Five cables cross a sliding joint in rolling loops. Before its loop each cable makes a tight U-turn, and this bend must never move. Design the piece that holds the cables there; 30 a year.

Datum: the belly pan's top face and the centre line of an actuator beside the piece. All cables run along the actuator.

- Four thin cables, 29, 23, 17 and 11 mm up: 4, 5, 4 and 5 mm thick. They arrive 28 mm from the centre line and leave at 62.
- The power cable, 8 mm thick: arrives at 74, 4 mm up; leaves at 22, 37 mm up.

The actuator's case has a radius of 19 mm, centred 24 mm up, and slides up to 138 mm past the piece, along the cables. A battery tray hangs 44 mm above the pan. You have 15 mm along the cables. The pan is 3 mm sheet, reachable from below. Cables must go in sideways, with their plugs on. Loads are a few newtons, with vibration and damp.

To keep a bend still, the cable has to be gripped on both sides of it. So this is a comb with ten grips, two per cable. Each is a hole 0.4 smaller than the cable, with a slit 0.7 of its diameter wide, through which it snaps in sideways.

The thin cables enter from the two edges; the power cable's lower grip opens downward, and the pan then closes it. The body is 62 wide and 43 high, which leaves 1 mm under the tray. A hollow keeps 2 mm off the actuator's case. No cable passes that gap, so all five are snapped in before the post is screwed down. It is 9 thick along the cables.

Thirty a year with ten odd-shaped slits suits printing. PETG is tough enough for fingers that spring, and damp does not trouble it. It is printed lying on its face, so that the fingers, 2.8 mm thick at the slits, bend along the layers and not across them. Two tapping screws from under the pan hold it.

The model, in FreeCAD:

```python
"""Loop post. Z = 0 lies 150 under the pan's top face; X = 0 is the actuator's centre line, and Y runs along the cables."""

import math

import FreeCAD as App
import Part
from FreeCAD import Vector

PAN_Z = 150
SLIDE_Z = 174
SLIDE_CABLES = {"power": (8, 187), "bus": (4, 179), "stop": (5, 173), "lamp": (4, 167), "motor": (5, 161)}
LOOP_POST_X = 45
LOOP_CLAMP_TOP = 193
LANE_X, MOVING_LEG_X, POWER_FEED = 28, 142, (74, PAN_Z + 4)  # the power cable comes to the post on the pan, under the other four
POWER_LOOP, THIN_LOOP = (60, -5), (40, -12)  # the rolling loops' radius; the second number is not used here
LOOP_LIP, LOOP_TOE, LOOP_GAP = 4, 6, 2  # the loop post's edges beyond the cables' middles, and its gap to the actuator's gear case
CLAMP_T = 9
CLAMP_W = 20
CLAMP_SCREWS = 12
CLAMP_GRIP = 0.4
PILOT_HOLE = 2.3
SLIDE_W = 38
SIDES = (1, -1)
X = Vector(1, 0, 0)
Y = Vector(0, 1, 0)
Z = Vector(0, 0, 1)


def outline(*corners):
    """A polygon; a corner's third number is its radius."""
    points = [Vector(c[0], -CLAMP_T / 2, c[1]) for c in corners]
    plate = Part.Face(Part.makePolygon(points + points[:1])).extrude(Y * CLAMP_T)
    for x, z, r in [c for c in corners if len(c) == 3]:
        edges = [e for e in plate.Edges if e.CenterOfMass.distanceToPoint(Vector(x, 0, z)) < 0.001]
        plate = plate.makeFillet(r, edges)
    return plate


def pair(at, pitch, along=X):
    """Two screws about a middle."""
    return [Vector(*at) + along * (s * pitch / 2) for s in SIDES]


def keyhole(d, reach, at, turn=0):
    """A cable is pressed in from +X through the slit, and is gripped in the hole."""
    r, h = (d - CLAMP_GRIP) / 2, 0.7 * d / 2
    mouth = math.sqrt(r**2 - h**2)
    low, high = Vector(mouth, -CLAMP_T, -h), Vector(mouth, -CLAMP_T, h)
    grip = Part.Arc(high, Vector(-r, -CLAMP_T, 0), low).toShape()
    slit = Part.makePolygon([low, Vector(reach, -CLAMP_T, -h), Vector(reach, -CLAMP_T, h), high])
    room = Part.Face(Part.Wire([grip] + slit.Edges)).extrude(Y * (2 * CLAMP_T))
    room.Placement = App.Placement(Vector(at[0], 0, at[1]), App.Rotation(Y, turn))
    return room


def make_loop_post():
    """It grips each cable before and after the tight bend that turns it forward, so that this bend stands still."""
    power_x, thin_x = (MOVING_LEG_X - 2 * radius for radius, _ in (POWER_LOOP, THIN_LOOP))
    left, right = power_x - LOOP_LIP, thin_x + LOOP_LIP
    toe_x, toe_z = (at + LOOP_TOE for at in POWER_FEED)
    post = outline((left, PAN_Z), (toe_x, PAN_Z), (toe_x, toe_z, LOOP_TOE), (right, toe_z), (right, LOOP_CLAMP_TOP), (left, LOOP_CLAMP_TOP))
    post = post.cut(Part.makeCylinder(SLIDE_W / 2 + LOOP_GAP, 2 * CLAMP_T, Vector(0, -CLAMP_T, SLIDE_Z), Y))
    for name, (d, z) in SLIDE_CABLES.items():
        inboard, outboard, turn = (power_x, POWER_FEED, 90) if name == "power" else (LANE_X, (thin_x, z), 0)
        post = post.cut(keyhole(d, CLAMP_W, (inboard, z), 180))
        post = post.cut(keyhole(d, 2 * LOOP_LIP, outboard, turn))
    for at in pair((LOOP_POST_X, 0, PAN_Z), CLAMP_SCREWS):
        post = post.cut(Part.makeCylinder(PILOT_HOLE / 2, 7.5, at, Z))
    return post.removeSplitter()


result = make_loop_post()
Part.show(result)
```
